On one side, a robot's wrist swings on this hollow journal, and a drive shaft passes through it. Datum: the wrist's centre, outward along the tilt axis.

- Wrist body: flat face at 33, bore Ø24 inward from there, four M3 threads on Ø31 from 45°.
- Tilt bearing 40 × 52 × 7, its inner ring from 36.5 to 43.5.
- Drive shaft Ø6 in two flanged bearings 6 × 19 × 6 (flange Ø22 × 1.5), one flange outward at each end. Their outer faces lie at 20.5 and 50; a gear and a pulley turn just beyond.
- It goes in from outside, through the fork's Ø52 bore.
- Radial load on the tilt bearing: about 90 N × 190 / 62.5 = 270 N.
- Light, since it sits at the arm's far end; 600 a year.

Three fits must share one axis here: the spigot in the wrist, the Ø40 journal and the Ø19 bore for the shaft's bearings. I turn all three in one chucking. The load is small and weight counts, so the material is 7075.

The spigot fills the Ø24 bore for 11 mm, with a 2.5 mm wall round the bearing. A Ø44 collar between 33 and 36.5 sits on the wrist's face and gives the tilt bearing's inner ring its shoulder.

The four screws run inside the journal, their heads sunk 4 mm into its face at 45. To let the heads pass, the end steps down to a Ø23.5 nose. That nose carries the outer bearing close to the pulley, and puts the two bearings' centres 23.5 mm apart.

The model, in CadQuery:

```python
"""Trunnion."""

import cadquery as cq

LEAD = 0.5  # lead-in chamfer
PLAY = 0.02
CLEAR = {3: 3.4, 4: 4.5, 5: 5.5, 6: 6.6}
SINK = {3: 6, 4: 7.5, 5: 9, 6: 11}  # counterbores
SHIM = 0.5
CHEEK_SEAT = 44
WRIST_HALF = 33
TILT_BEARING = (40, 52, 7)
SMALL_BEARING = (6, 19, 6)
MITRE_BACK = 20
GEAR_ROOM = 24
TRUNNION_END, TRUNNION_SCREWS = 50, 31
INPUT_NOSE = 23.5
RACE_LIP = (22, 1.5)

SMALL_R = SMALL_BEARING[1] / 2
SMALL_LEAD = 0.3
TILT_R = TILT_BEARING[0] / 2
INNER_SHOULDER = TILT_R + 2
GEAR_R = GEAR_ROOM / 2 - PLAY
NOSE_R = INPUT_NOSE / 2
TRUNNION_FACE = CHEEK_SEAT + 1
NEAR_RACE = CHEEK_SEAT - SHIM - TILT_BEARING[2]
TRUNNION_START = MITRE_BACK + SHIM + RACE_LIP[1]
NOSE_END = TRUNNION_END - RACE_LIP[1]
TRUNNION_PROFILE = [
    (SMALL_R, TRUNNION_START + SMALL_LEAD),
    (SMALL_R + SMALL_LEAD, TRUNNION_START),
    (GEAR_R - LEAD, TRUNNION_START),
    (GEAR_R, TRUNNION_START + LEAD),
    (GEAR_R, WRIST_HALF),
    (INNER_SHOULDER, WRIST_HALF),
    (INNER_SHOULDER, NEAR_RACE),
    (TILT_R, NEAR_RACE),
    (TILT_R, TRUNNION_FACE - LEAD),
    (TILT_R - LEAD, TRUNNION_FACE),
    (NOSE_R, TRUNNION_FACE),
    (NOSE_R, NOSE_END - LEAD),
    (NOSE_R - LEAD, NOSE_END),
    (SMALL_R + SMALL_LEAD, NOSE_END),
    (SMALL_R, NOSE_END - SMALL_LEAD),
]

trunnion = (
    cq.Workplane("XZ")
    .polyline(TRUNNION_PROFILE)
    .close()
    .revolve(360, (0, 0), (0, 1))
    .copyWorkplane(cq.Workplane("XY", origin=(0, 0, TRUNNION_FACE)))
    .polarArray(TRUNNION_SCREWS / 2, 45, 360, 4)
    .cboreHole(CLEAR[3], SINK[3], 4)
)

result = trunnion
```
